- Closes the top of a cutting carriage's case against dust, carries the reversing switch and shows the speed setting.
- Datum: x from the case's centreline, y from its front face. The flat top ends at x ±64.5 and y 225; a front cover ends at y 51.8.
- Case threads M4 at x ±59, y 58 and 216. The panel must be earthed through them.
- Mains socket at (−38, 100): 22 mm body, three M3 screws on a 17 mm radius at 30°, 150° and 270°.
- Speed shaft at (33, 97): its hexagon bush is 20.2 mm over the corners. The knob's skirt has a 24.5 mm radius and its pointer turns from −147° to 101°.
- Toggle at (51.5, 183): M12 bush with a keyway 1.8 mm wide, its floor 5.2 mm from the axis toward +y.
- A gas block lies on top from y 131; its M5 screws pass at (20.5, 158) and (20.5, 208).
- 2,000 a year.

The panel is a flat cover full of holes, so I cut it by laser from 1.52 mm aluminium sheet; the same machine engraves the scale. It measures 128 × 171.8 mm, which leaves 0.4 mm to the front cover and 0.5 mm or more to the edges of the case's top.

Socket and speed bush both pass through 23 mm holes. The toggle's hole is 12.2 mm with a tongue 1.5 mm wide that enters the bush's keyway, so the switch can't turn when its nut is tightened.

Ten marks, 0.3 mm deep, spread over the pointer's 248°. They run from 25.5 to 29 mm radius: 1 mm outside the knob's skirt, and ending at y 126, short of the gas block. Engraved marks survive wiping better than print. The sheet is anodised, so toothed washers under the four edge screws must bite through the layer to earth it.

CAD program (CadQuery, mm):

```python
"""Panel."""

import math
import cadquery as cq


def polar(r, angle, centre=(0, 0)):
    return centre[0] + r * math.cos(math.radians(angle)), centre[1] + r * math.sin(math.radians(angle))


SIDES = (-1, 1)
PINION_TEETH = 12
FEED = math.radians(PINION_TEETH / 2)  # mm a degree
SHEET = 1.52
PANEL_W = 128
PANEL_Y = (52.2, 224)
PANEL_SCREWS = [(s * 59, y) for y in (58, 216) for s in SIDES]
CONTACT = 12
CONTACT_RANGE = (6, 32)
SPEED_X, SPEED_Y = 33, 97
SOCKET_AT, TOGGLE_AT = (-38, 100), (51.5, 183)
SOCKET_SCREWS = [polar(17, a, SOCKET_AT) for a in (30, 150, 270)]
TOGGLE_KEY = (1.8, 5.2)  # width and floor of the keyway in the bush
BLOCK_SCREWS = [(20.5, y) for y in (158, 208)]


def pierce(d, *places):
    return cq.Workplane("XY").pushPoints(places).circle(d / 2).extrude(SHEET)


def panel_flat():
    key = cq.Workplane("XY", origin=(TOGGLE_AT[0], TOGGLE_AT[1] + TOGGLE_KEY[1] + 0.15, 0)).box(
        TOGGLE_KEY[0] - 0.3, 2, SHEET, centered=(True, False, False)
    )
    return (
        cq.Workplane("XY", origin=(0, PANEL_Y[0], 0))
        .box(PANEL_W, PANEL_Y[1] - PANEL_Y[0], SHEET, centered=(True, False, False))
        .edges("|Z")
        .fillet(2)
        .cut(pierce(4.5, *PANEL_SCREWS))
        .cut(pierce(5.5, *BLOCK_SCREWS))
        .cut(pierce(23, SOCKET_AT, (SPEED_X, SPEED_Y)))
        .cut(pierce(3.4, *SOCKET_SCREWS))
        .cut(pierce(12.2, TOGGLE_AT))
        .union(key)
    )


def speed_ticks():
    """Ten marks over the swing of the knob's pointer."""
    first, last = [(r - CONTACT) / FEED - 90 for r in CONTACT_RANGE]
    inner, outer = 25.5, 29
    return (
        cq.Workplane("XY", origin=(SPEED_X, SPEED_Y, SHEET))
        .polarArray((inner + outer) / 2, first, last - first, 10)
        .slot2D(outer - inner + 0.2, 0.2)
        .extrude(-0.3)
    )


result = panel_flat().cut(speed_ticks())
```
